- One link of an endless track for a small indoor robot; identical links are hinged together at 8 mm pitch.
- Datum: the track's outer edge, measured inward, and the line of the hinge pins.
- Pin: 1.2 mm, 40.5 mm long, with a 1.6 mm head of 2.5 mm that must stay in place.
- Sprocket: two rings of 20 teeth, each 2.6 mm thick, centred at 1.5 and 31.5 mm. Their seats have 1.85 mm radius on a 25.57 mm pitch radius; the tips reach 27.8 and 26.4 mm.
- Idler: rims of 23.7 mm radius, from 3.5 to 9 mm and from 24 to 36 mm. The link must keep itself on them.
- Hinge: 18 degrees inward on the wheels, at least 5 outward.
- Pull: 15.6 N.
- Grip on tile and carpet.
- Room: 44.5 mm inward.
- 294,000 a year.

At 294,000 a year the link must leave the mould finished. It is parted through the pin axes, and a slide from each edge cores the pin bores, so nothing is drilled. PA6 is tough and wears well on steel pins.

The link is 44 mm wide. A hinge barrel of 3.5 mm also serves the sprocket: its outer end is the lug for one tooth ring, and a window between two fingers admits the other. Four fingers, 10 mm apart, reach to the next pin. The pull puts only about 15.6 / 30 = 0.5 MPa on their knuckles.

Bores are 1.3 mm in the barrel and 1.4 mm in the fingers, set in by their play so that a taut track keeps its 8 mm pitch. The pin's head seats in 1.55 mm behind a 1.48 mm lip.

Two horns, 6.5 and 4.5 mm deep, run between the idler's rims, one horn 0.5 mm from each rim. A cleat stands 3.5 mm above the pin line for grip.

CAD program (CadQuery, mm):

```python
"""Track link."""

import cadquery as cq
from math import atan2, cos, radians, sin, sqrt, tan

LEAD_IN = 0.3
DRAFT = 1
FIT = 0.1
SHUT_OFF, CORE_DRAFT = 3, 0.5  # draft where steel shuts on steel, and on core pins
WIDTH = 175
PITCH = 8
EDGE_X = WIDTH / 2  # outer edge of a track
LINK_W, BARREL_L, KNUCKLE_R = 44, 41.5, 1.75
PLATE_T, PLATE_ROOT, WEB_END, TREAD_RIB = 1.2, 1, 5.6, 0.7
WEB_RIB_Y, WEB_RIB_H = 4.5, 1.2
CLEAT_W, CLEAT_H, CLEAT_END_H, CLEAT_DRAFT = 2.7, 3.5, 1.4, 2
CLEAT_RUN_OUT, CLEAT_RUN_IN = 8, 3.5  # its curved ends
NOTCH_W, NOTCH_DEPTH = 2.4, 0.7
CLEAT_SLOTS, CLEAT_SLOT_W = [(1.2, 4), (38.8, 40.7)], 1
DIMPLE_X, DIMPLE_D, DIMPLE_DEPTH = 23.4, 1.3, 0.15
FINGER_FIRST, FINGER_PITCH = 6.5, 10
FINGERS = [FINGER_FIRST + i * FINGER_PITCH for i in range(4)]
FINGER_ROOT, FINGER_TIP, FINGER_NECK, HINGE_PLAY = 6.4, 3.6, 5.8, 0.2
POCKET_W, POCKET_R = FINGER_TIP + 2 * HINGE_PLAY + FIT, KNUCKLE_R + HINGE_PLAY  # at the height of the pin
WINDOW_X = FINGERS[2] + FINGER_PITCH / 2
BRIDGE_L, BRIDGE_W, BRIDGE_LOW, BRIDGE_TOP = 6.4, 1, 1.5, 2.4
TAB_W, TAB_RIB_X, TAB_RIB_H = 3.6, 41.2, 1
HORN_X, HORN_Y, HORN_T, HORN_W, HORN_H, HORN_ROUND = 10.3, 3.6, 1.6, 3.2, 6.5, 1.1
LOW_HORN_H, GUIDE_PLAY = 4.5, 0.5  # a second, low horn runs along the inner idler half
PIN_D = 1.2
PIN_HEAD_L = 2.5
PIN_NECK = 0.4
PIN_SUNK = 0.7
HEAD_SEAT, LIP_D, LIP_RAMP = 1.55, 1.48, 0.15  # a lip closes behind the head; one ground core pin holds both to +-0.02
BARREL_BORE, FINGER_BORE = 1.3, 1.4  # at their narrow ends
BARREL_Y, FINGER_Y = (BARREL_BORE - PIN_D) / 2, PITCH - (FINGER_BORE - PIN_D) / 2  # set in by their play, so that a taut track has the pitch
INNER_WHEEL_X, INNER_RIM_L = 51.5, 12
LOW_HORN_X = EDGE_X - INNER_WHEEL_X - INNER_RIM_L - GUIDE_PLAY - HORN_T / 2
SLOPE, CORE_SLOPE, SHUT_SLOPE, CLEAT_SLOPE = (tan(radians(angle)) for angle in (DRAFT, CORE_DRAFT, SHUT_OFF, CLEAT_DRAFT))


def finger_outline(inset, end):
    root, tip = FINGER_ROOT / 2 - inset, FINGER_TIP / 2 - inset
    corners = [(-tip, FINGER_NECK), (-root, PLATE_ROOT), (root, PLATE_ROOT), (tip, FINGER_NECK)]
    if end > FINGER_NECK:
        corners += [(tip, end), (-tip, end)]
    return corners


def link_finger():
    """Drafted both ways from the parting at Z = 0, and ending in its knuckle."""
    upper = cq.Workplane("XY").polyline(finger_outline(0, PITCH + POCKET_R)).close().extrude(POCKET_R, taper=DRAFT)
    side = (
        cq.Workplane("YZ", origin=(-FINGER_ROOT, 0, 0))
        .moveTo(0, -PLATE_T)
        .lineTo(PITCH - sqrt(KNUCKLE_R**2 - PLATE_T**2), -PLATE_T)
        .threePointArc((PITCH + KNUCKLE_R, 0), (PITCH, KNUCKLE_R))
        .lineTo(0, KNUCKLE_R)
        .close()
        .extrude(2 * FINGER_ROOT)
    )
    return upper.union(upper.mirror("XY")).intersect(side)


def link_reliefs():
    """Pockets under the cleat for the fingers of the link before, and the room under the bridge. Both flare toward the inside of the loop,
    which leads the knuckles in and lets the core's risers shut off on a slope."""
    flare = 2 * POCKET_R * SHUT_SLOPE
    pockets = (
        cq.Workplane("XY", origin=(0, 0, -POCKET_R))
        .pushPoints([(x, 0) for x in FINGERS])
        .rect(POCKET_W + flare, 2 * POCKET_R + flare)
        .extrude(2 * POCKET_R, taper=SHUT_OFF)
    )
    lean = (FINGER_ROOT - FINGER_TIP) / 2 / (FINGER_NECK - PLATE_ROOT)
    window = FINGER_PITCH - FINGER_ROOT + (PITCH + BRIDGE_W - 2 * PLATE_ROOT) * lean
    depth, height = BRIDGE_W + FIT, BRIDGE_LOW + POCKET_R
    wide = (window + HINGE_PLAY) / 2
    narrow = wide - depth * lean
    room = (
        cq.Workplane("XY", origin=(WINDOW_X, PITCH / 2, -POCKET_R))
        .polyline([(-narrow, -depth / 2), (narrow, -depth / 2), (wide, depth / 2), (-wide, depth / 2)])
        .close()
        .offset2D(height * SHUT_SLOPE, "intersection")
        .extrude(height, taper=SHUT_OFF)
    )
    return pockets, room


def core_pin(y, corners):
    """A round core along X, from (radius, x) corners."""
    section = [(corners[0][1], 0), *[(x, r) for r, x in corners], (corners[-1][1], 0)]
    return cq.Workplane("XY", origin=(0, y, 0)).polyline(section).close().revolve(360, (0, 0, 0), (1, 0, 0))


def tapered(d, tip, spans):
    """Corners of a core pin, from its tip back. It tapers through each span of plastic, and is parallel where the mould guides it."""
    corners = [(d / 2, tip)]
    for start, end in spans:
        corners += [(corners[-1][0], start), (corners[-1][0] + CORE_SLOPE * abs(end - start), end)]
    return corners


def link_cores():
    """The core pins of the outer and of the inner slide. The outer ones form a funnel where the pin enters the lug and the first knuckle."""
    pocket, knuckle = POCKET_W / 2, FINGER_TIP / 2
    first, second, third, fourth = FINGERS
    seat_end, mouth = PIN_SUNK + PIN_HEAD_L - PIN_NECK, first - knuckle
    barrel = tapered(BARREL_BORE, second - pocket / 2, [(second - pocket, first + pocket)])
    fingers = tapered(FINGER_BORE, second + POCKET_W, [(second + knuckle, second - knuckle), (first + knuckle, mouth + LEAD_IN)])
    funnel = fingers[-1][0] + LEAD_IN + FIT
    lug = [(LIP_D / 2 + LEAD_IN, 0), (LIP_D / 2, LEAD_IN), (LIP_D / 2, PIN_SUNK - LIP_RAMP), (HEAD_SEAT / 2, PIN_SUNK), (HEAD_SEAT / 2, seat_end),
           (PIN_D / 2, seat_end + PIN_NECK)]
    outer = [core_pin(0, lug), core_pin(BARREL_Y, barrel + [(barrel[-1][0], seat_end)]), core_pin(FINGER_Y, fingers + [(funnel, mouth - FIT), (funnel, 0)])]
    barrel = tapered(BARREL_BORE, second + pocket / 2, [(second + pocket, third - pocket), (third + pocket, fourth - pocket), (fourth + pocket, BARREL_L)])
    fingers = tapered(FINGER_BORE, third - POCKET_W, [(third - knuckle, third + knuckle), (fourth - knuckle, fourth + knuckle)])
    inner = [core_pin(y, corners + [(corners[-1][0], LINK_W)]) for y, corners in ((BARREL_Y, barrel), (FINGER_Y, fingers))]
    return outer, inner


def link_cleat():
    end = BARREL_L - SLOPE * CLEAT_END_H
    half_turn = atan2(CLEAT_H - CLEAT_END_H, CLEAT_RUN_OUT)
    radius = CLEAT_RUN_OUT / sin(2 * half_turn)
    arc_middle = (CLEAT_RUN_OUT - radius * sin(half_turn), CLEAT_H - radius * (1 - cos(half_turn)))
    side = (
        cq.Workplane("XZ", origin=(0, CLEAT_W, 0))
        .moveTo(0, 0)
        .lineTo(0, CLEAT_END_H)
        .threePointArc(arc_middle, (CLEAT_RUN_OUT, CLEAT_H))
        .lineTo(BARREL_L - CLEAT_RUN_IN, CLEAT_H)
        .tangentArcPoint((end, CLEAT_END_H), relative=False)
        .lineTo(BARREL_L, 0)
        .close()
        .extrude(2 * CLEAT_W)
    )
    notch = cq.Sketch().push([(x, CLEAT_H) for x in FINGERS[1:]]).trapezoid(NOTCH_W, 2 * NOTCH_DEPTH, 90 - CLEAT_DRAFT, angle=180)
    notches = cq.Workplane("XZ", origin=(0, CLEAT_W, 0)).placeSketch(notch).extrude(2 * CLEAT_W)
    foot, top = CLEAT_W / 2, CLEAT_W / 2 - 2 * CLEAT_H * CLEAT_SLOPE
    section = (
        cq.Workplane("YZ")
        .polyline([(-foot, 0), (foot, 0), (top, 2 * CLEAT_H), (-top, 2 * CLEAT_H)])
        .close()
        .extrude(BARREL_L)
    )
    return side.cut(notches).intersect(section)


def link_barrel():
    end = BARREL_L - SLOPE * POCKET_R
    side = (
        cq.Workplane("XZ", origin=(0, POCKET_R, 0))
        .polyline([(0, -POCKET_R), (end, -POCKET_R), (BARREL_L, 0), (end, POCKET_R), (0, POCKET_R)])
        .close()
        .extrude(2 * POCKET_R)
    )
    return cq.Workplane("YZ").circle(KNUCKLE_R).extrude(BARREL_L).intersect(side)


finger, (pockets, room), (outer_cores, inner_cores) = link_finger(), link_reliefs(), link_cores()
hollow = (
    cq.Workplane("XY", origin=(0, 0, CLEAT_H))
    .polyline(finger_outline(TREAD_RIB, FINGER_NECK))
    .close()
    .offset2D(CLEAT_H * SLOPE, "intersection")
    .extrude(-CLEAT_H, taper=DRAFT)
)

# Plate: four fingers, the webs between the outer three, and the tab at the inner edge
webs = (
    cq.Workplane("XY")
    .center(FINGERS[1], (PLATE_ROOT + WEB_END) / 2)
    .rect(2 * FINGER_PITCH, WEB_END - PLATE_ROOT)
    .extrude(-PLATE_T, taper=DRAFT)
)
tab = (
    cq.Workplane("XY")
    .center((FINGERS[3] + LINK_W) / 2, PITCH / 2)
    .rect(LINK_W - FINGERS[3], TAB_W)
    .extrude(-PLATE_T, taper=DRAFT)
)
link = webs.union(tab)
for x in FINGERS:
    link = link.union(finger.translate((x, 0, 0)))

# Ribs on the tread
web_rib = cq.Workplane("XY").center(FINGERS[1], WEB_RIB_Y).rect(2 * FINGER_PITCH, TREAD_RIB).extrude(WEB_RIB_H, taper=DRAFT)
tab_ribs = (
    cq.Workplane("XY")
    .pushPoints([(TAB_RIB_X, PITCH / 2), (LINK_W - TREAD_RIB / 2, PITCH / 2)])
    .rect(TREAD_RIB, TAB_W)
    .extrude(TAB_RIB_H, taper=DRAFT)
)
link = link.union(web_rib).union(tab_ribs)

# Bridge over the window of the inner tooth ring
bridge = (
    cq.Workplane("XY", origin=(WINDOW_X, PITCH / 2, BRIDGE_LOW))
    .rect(BRIDGE_L, BRIDGE_W)
    .extrude(BRIDGE_TOP - BRIDGE_LOW, taper=DRAFT)
)
link = link.union(bridge)
for x in FINGERS:
    link = link.cut(hollow.translate((x, 0, 0)))

# Cleat with four lands, on the hinge barrel, whose outer end is the lug that the outer teeth drive
link = link.union(link_cleat()).union(link_barrel())

# A slot in each curved end of the cleat, and a dimple in its middle
flare = 2 * CLEAT_H * CLEAT_SLOPE
for start, end in CLEAT_SLOTS:
    slot = (
        cq.Workplane("XY", origin=((start + end) / 2, 0, KNUCKLE_R + FIT / 2 + CLEAT_H))
        .rect(end - start + flare, CLEAT_SLOT_W + flare)
        .extrude(-CLEAT_H, taper=CLEAT_DRAFT)
    )
    link = link.cut(slot)
dimple = cq.Solid.makeCone(DIMPLE_D / 2 - DIMPLE_DEPTH, DIMPLE_D / 2, DIMPLE_DEPTH, cq.Vector(DIMPLE_X, 0, CLEAT_H - DIMPLE_DEPTH))
link = link.cut(cq.Workplane(obj=dimple)).cut(pockets).cut(room)

# Guide horns, one for each half of the idler
for x, high in ((HORN_X, HORN_H), (LOW_HORN_X, LOW_HORN_H)):
    horn = (
        cq.Workplane("XY", origin=(x, HORN_Y, -PLATE_T))
        .rect(HORN_T, HORN_W)
        .extrude(PLATE_T - high, taper=CLEAT_DRAFT)
        .faces("<Z")
        .edges("|X")
        .fillet(HORN_ROUND)
    )
    link = link.union(horn)

# Pin bores: tight on the head in the lug, free in the fingers
for core in outer_cores + inner_cores:
    link = link.cut(core)

result = link
```
